This piece closes the far end of a ball-screw slide and carries the screw's floating bearing.

It sits on the end of a 40 × 20 mm aluminium profile. From the profile's underside and centreline:
- the screw axis is 50 up;
- two M5 threads are at ±10, 10 up;
- two 3 mm dowels stand out 4 mm at ±17, 17 up.

The bearing is 19 mm outside and 6 wide. It must slide as the screw warms, and lie 1 mm behind the plate's inner face, because the moving carriage stops on that face. A stalled motor then pushes with 530 N along the screw axis. The profile stands on a table, which this piece mustn't touch. Another plate passes over it 68.5 up. Allow 12 mm beyond the profile's end. Quantity: 1,200 a year, without dedicated tooling.

The stop load sets the thickness. The plate pivots on its lower edge, so the two M5 screws share 530 × 49.5 / 9.5 = 2.8 kN, or 1.4 kN each. At the screw line the bending moment is 530 × 40 = 21 N m. Counting only the 23 mm of full thickness beside the counterbores, an 8 mm plate sees about 86 MPa, well within 6061-T6.

Eight millimetres also houses the 6 mm bearing, 1 mm in from either face. The 19 mm bore is H7 after anodising and goes straight through, so the bearing can slide, with a lead-in on the inner side.

The plate is 42 mm wide. It starts 0.5 mm above the underside, to clear the table, and ends at 67 mm, below the passing plate. Screw heads sink into counterbores. The dowel holes are 3.05 mm, a slip fit, so the plate comes off for service. It is milled from plate and anodised black.

The model, in CadQuery:

```python
"""End plate, lying on its inner face: y is up from the profile's underside, and z points away from the profile."""

import math
import cadquery as cq

AXIS_H = 50
PLATE_T = 8
LEAD_IN = 0.5
CLEAR = {3: 3.4, 4: 4.5, 5: 5.5}
COUNTERBORE = {4: (8, 4.5), 5: (9.5, 5.2)}
DRILL_POINT = 140
DOWEL_L = 8
DOWEL_SLIP = 3.05
DOWEL_X = 17
REAM_DRILL, REAM_PAST = 2.8, 0.5
PROFILE_W = 40
PROFILE_H = 20
SLOT_X = 10
END_PLATE_W, END_PLATE_H, END_PLATE_R = 42, 67, 3
PLATE_LIFT = 0.5  # the plate stops short of the profile's underside, so that only the profile stands on the table
BEARING_D = 19
PORTS = [(-SLOT_X, PROFILE_H / 2), (SLOT_X, PROFILE_H / 2)]
END_DOWELS = [(x, PROFILE_H - PROFILE_W / 2 + DOWEL_X) for x in (-DOWEL_X, DOWEL_X)]


def dowel_slip():
    reamed = DOWEL_L / 2 + REAM_PAST
    drilled = DOWEL_L / 2 + 2 * REAM_PAST
    point = REAM_DRILL / 2 / math.tan(math.radians(DRILL_POINT / 2))
    return (
        cq.Workplane("XZ")
        .polyline([
            (0, 0),
            (DOWEL_SLIP / 2, 0),
            (DOWEL_SLIP / 2, reamed),
            (REAM_DRILL / 2, reamed),
            (REAM_DRILL / 2, drilled),
            (0, drilled + point),
        ])
        .close()
        .revolve(360, (0, 0), (0, 1))
    )


plate = (
    cq.Workplane("XY", origin=(0, PLATE_LIFT, 0))
    .box(END_PLATE_W, END_PLATE_H - PLATE_LIFT, PLATE_T, centered=(True, False, False))
    .faces(">Z").workplane(origin=(0, AXIS_H, PLATE_T))
    .hole(BEARING_D)
    .faces("<Z").edges("%CIRCLE").chamfer(LEAD_IN)
    .edges("|Z and >Y").fillet(END_PLATE_R)
    .faces(">Z").workplane(origin=(0, 0, PLATE_T))
    .pushPoints(PORTS)
    .cboreHole(CLEAR[5], *COUNTERBORE[5])
)
for x, y in END_DOWELS:
    plate = plate.cut(dowel_slip().translate((x, y, 0)))

result = plate
```
